A free-standing motion simulator has a six-sided welded steel base. At each of three corners a member must cross from one edge rail to the next and support the top skin beside the inner wall of a leg pedestal. Datum: the base's middle, with y toward the corner.

- Centre line at y = 661 mm, top against the underside of the 3 mm top skin.
- The edge rails' inner faces are 717 mm apart there and close toward the corner, each at 30 degrees to y.
- At one corner the top skin has a butt seam along y = 661 that needs backing.
- Worst load: 0.9 kN downward at 188 mm each side of the middle.
- No more than 50 mm deep, to keep clear of the floor.
- Welded construction, indoors, 360 a year.

The rail is a beam between two edge rails. Taking its ends as simply supported, the bending moment is 900 N × 170 mm = 153 N m.

I use square S235 box tube, 38.1 mm with a 2 mm wall. Its section modulus is about 3,100 mm³, so the stress is 49 MPa, far below the steel's 235 MPa yield. The depth also stays inside the 50 mm allowed.

The tube is sawn and needs no other machining. Both ends are cut 30 degrees from square, in opposite senses, so they lie flat on the edge rails' faces and the weld closes the open tube. The longer side faces the base's middle. With the centre line at y = 661, the flat top backs the skin's seam by about 15 mm on each side, inside the tube's 4 mm corner radii.

The model, in OpenSCAD:

```openscad
// Cross rail, along x with z up. The origin is the tube's own middle, which lies at y = 661 from the base's middle and 19.05 under the skin's underside.

$fn = 96;

SKIN = 3.04;
COS30 = cos(30);
BASE_SIDE = 682;  // from the middle to a long edge
RAIL = 38.1;  // box tube
RAIL_WALL = 2;
RAIL_R = 4;
LONG_RAIL_AT = BASE_SIDE - SKIN - RAIL / 2;
CROSS_RAIL_AT = 661;

// Half the length of a hexagon's edge that lies `own` from the middle, between edges that lie `other` from it.
function edge_half(own, other) = (other - own / 2) / COS30;

end = edge_half(CROSS_RAIL_AT, LONG_RAIL_AT - RAIL / 2);
start = -end;
first = 30;  // mitres
last = -30;

module rounded_square(size, r) {
    offset(r = r) square(size - 2 * r, center = true);
}

module tube() {
    translate([start - RAIL, 0, 0])
        rotate([90, 0, 90])
            linear_extrude(height = end - start + 2 * RAIL)
                difference() {
                    rounded_square(RAIL, RAIL_R);
                    rounded_square(RAIL - 2 * RAIL_WALL, RAIL_R - RAIL_WALL);
                }
}

// The plan between the two saw cuts, wider and taller than the tube.
module between_mitres() {
    linear_extrude(height = 2 * RAIL, center = true)
        polygon([
            [start - RAIL * tan(first), -RAIL],
            [end - RAIL * tan(last), -RAIL],
            [end + RAIL * tan(last), RAIL],
            [start + RAIL * tan(first), RAIL]
        ]);
}

intersection() {
    tube();
    between_mitres();
}
```
